- First bone of every digit in a child's prosthetic hand, thumb included. Datum: knuckle axis; x toward the fingertip, z toward the back of the hand.
- Knuckle: 5 mm pin, slot 7 wide in a barrel of 7.5 radius; 80° of bending. Straight stop on the hand: a face at x −1.5, up to z 11.2 (thumb 10.7). The slot's gabled roof cuts into it from below, up to z 8.3 at the slot's sides and 10.2 in the middle.
- Fingertip joint, 20 to 30 mm ahead: 6 mm pin, fork with a 7 mm slot and 13.6 mm overall; 80° of bending. The fork's stop corners lie 7.5 behind that axis, up to 7.5 above it.
- Closing cord: 1 mm, on the palm side, pulls with 54 N and needs a 6 mm lever at the knuckle. Opening elastic: 2 mm, over both pins.
- A 35 N knock on the fingertip puts 260 N on the knuckle stop and about 290 N on the other.
- 250 a year; digits stand 20 mm apart.

One shape serves all five digits, so it is symmetrical about its middle plane. It is printed in PLA on its underside, with the layers along the bone, and both bores are then drilled to 0.4 mm over their pins.

The axes are 26 mm apart. Tongues 6.4 mm wide fit the 7 mm slots, and the waist between them widens to 13.6 mm to match the fork. At the knuckle a horn rises to z 11 and meets the hand's stop on about 10 mm²: 260 / 10 = 26 MPa in compression. The thumb's stop is lower and leaves about 9 mm²: 260 / 9 = 29 MPa. A ridge on the waist, 7.5 mm behind the front axis, stops the fork's corners.

The closing cord lies in a groove round the rear tongue with a floor radius of 5.5 mm, which puts a 1 mm cord's centre at the 6 mm lever. It then runs through a tunnel with rounded ends. The elastic has a 2.6 mm bore, 5.3 mm above the pins' axes.

CAD program (FreeCAD, mm):

```python
"""Proximal link. From the base joint at the origin to the middle joint at LINK."""

import math

import FreeCAD as App
import Part
from FreeCAD import Vector

PLAY = 0.4  # on every running diameter
SOFT = 0.8  # broken outer edges
LEAD = 0.4  # lead-in chamfers
BARREL = 7.5  # radius of all hinge ends; the underside lies as far under the axes
SWING = BARREL + PLAY + 0.3  # room round a hinge end: 0.3 is left when the cords have taken up the play
PIN_D = 5
TONGUE = 6.4
FINGER_PIN_D = 6
FINGER = 13.6
LINK = 26
HORN_BACK, HORN_TOP = 1.5, 11
SHOULDER = 3
TENDON_D = 1
CORD_ARM, ELASTIC_ARM = 5, 5.3  # the tunnels for tendon and elastic lie so far under and over the pins
CORD_WAY = 2.6
PULLEY = 6  # the tendon's lever at a base joint, where it lies in a groove round the link's tongue


def both_sides(half):
    """Corners (y, z, ...) of one side, after their mirror images."""
    return [(-y, *rest) for y, *rest in reversed(half)] + half


def prism(corners, width, via=None):
    """Solid over the corners (x, z), centred on the XZ plane. The outline is closed by a line, or by an arc through via."""
    points = [Vector(x, -width / 2, z) for x, z in corners]
    if via:
        last = Part.Arc(points[-1], Vector(via[0], -width / 2, via[1]), points[0])
    else:
        last = Part.LineSegment(points[-1], points[0])
    wire = Part.Wire(Part.makePolygon(points).Edges + [last.toShape()])
    return Part.Face(wire).extrude(Vector(0, width, 0))


def slot(a, b, side):
    """Face with round ends about a and b; side is the radius, square to the line between them."""
    along = (b - a).normalize() * side.Length
    outline = [
        Part.LineSegment(a + side, b + side),
        Part.Arc(b + side, b + along, b - side),
        Part.LineSegment(b - side, a - side),
        Part.Arc(a - side, a - along, a + side),
    ]
    return Part.Face(Part.Wire([curve.toShape() for curve in outline]))


def pin(radius, x=0):
    """Cylinder across the whole finger."""
    return Part.makeCylinder(radius, FINGER, Vector(x, -FINGER / 2, 0), Vector(0, 1, 0))


# both tongues, with their pin holes
tongues = slot(Vector(0, -TONGUE / 2, 0), Vector(LINK, -TONGUE / 2, 0), Vector(0, 0, BARREL)).extrude(Vector(0, TONGUE, 0))
tongues = tongues.cut(pin((PIN_D + PLAY) / 2)).cut(pin((FINGER_PIN_D + PLAY) / 2, LINK))
tongues = tongues.makeChamfer(LEAD, [e for e in tongues.Edges if abs(abs(e.CenterOfMass.y) - TONGUE / 2) < 1e-3])

# the horn that stops on the palm; its front is an arc that leaves the top smoothly
turn = math.atan2(HORN_TOP - 5, 9.5 - 1)
radius = (9.5 - 1) / math.sin(2 * turn)
horn = prism([(9.5, 5), (-HORN_BACK, 5), (-HORN_BACK, HORN_TOP), (1, HORN_TOP)], TONGUE,
             via=(1 + radius * math.sin(turn), HORN_TOP - radius * (1 - math.cos(turn))))
horn = horn.makeFillet(SOFT, [e for e in horn.Edges if abs(abs(e.CenterOfMass.y) - TONGUE / 2) < 1e-3
                              and e.CenterOfMass.z > BARREL and e.CenterOfMass.x > -1])

# waist, with the ridge that stops the fingertip
angle = math.acos(5.5 / SWING)
waist = prism([(SWING, 0), (SWING, -BARREL), (LINK - SWING, -BARREL), (LINK - SWING, 3), (LINK - BARREL, 4), (LINK - BARREL, BARREL + 0.8),
               (LINK - 9, BARREL + 0.8), (LINK - 10.5, BARREL), (5.5, BARREL), (5.5, SWING * math.sin(angle))], FINGER,
              via=(SWING * math.cos(angle / 2), SWING * math.sin(angle / 2)))
waist = waist.makeFillet(0.7, [e for e in waist.Edges if abs(e.CenterOfMass.y) < 1e-3 and e.CenterOfMass.z > BARREL + 0.7])
corners = both_sides([(FINGER / 2 - 0.5, -BARREL), (FINGER / 2, 0.5 - BARREL), (FINGER / 2, BARREL + 1)])
section = Part.Face(Part.makePolygon([Vector(0, y, z) for y, z in corners + corners[:1]])).extrude(Vector(LINK, 0, 0))
section = section.makeFillet(SHOULDER, [e for e in section.Edges if abs(e.CenterOfMass.x - LINK / 2) < 1e-3 and e.CenterOfMass.z > BARREL])
waist = waist.common(section)

link = tongues.fuse([horn, waist]).removeSplitter()

# tunnels for elastic and tendon; the tendon's is open under both tongues
link = link.cut(Part.makeCylinder(CORD_WAY / 2, 2 * LINK, Vector(-SWING, 0, ELASTIC_ARM), Vector(1, 0, 0)))
reach = CORD_WAY / 2 - TENDON_D
tunnel = slot(Vector(PULLEY, -reach, -CORD_ARM), Vector(PULLEY, reach, -CORD_ARM), Vector(0, 0, TENDON_D))
link = link.cut(tunnel.extrude(Vector(2 * LINK, 0, 0)))
groove = prism([(-SWING, -SWING), (2 * LINK, -SWING), (2 * LINK, -CORD_ARM), (PULLEY, -CORD_ARM), (PULLEY, TENDON_D - CORD_ARM),
                (0, TENDON_D - CORD_ARM), (0, 2), (-SWING, 2)], CORD_WAY)
groove = groove.cut(pin(PULLEY - TENDON_D / 2))
# the tunnel's floor has round ends, over which the tendon bends
floor = Part.makeBox(LINK - 2 * SWING, FINGER, BARREL, Vector(SWING, -FINGER / 2, -CORD_ARM - CORD_WAY / 2 - BARREL))
floor = floor.makeFillet(SOFT, [e for e in floor.Edges if abs(e.CenterOfMass.y) < 1e-3 and e.CenterOfMass.z > -BARREL])
link = link.cut(groove.cut(floor))
# the elastic's is open behind the horn, so that it keeps a lever of 4 on the straight knuckle
link = link.cut(Part.makeBox(BARREL, CORD_WAY, BARREL, Vector(-HORN_BACK - BARREL, -CORD_WAY / 2, ELASTIC_ARM)))

result = link.removeSplitter()
Part.show(result)
```
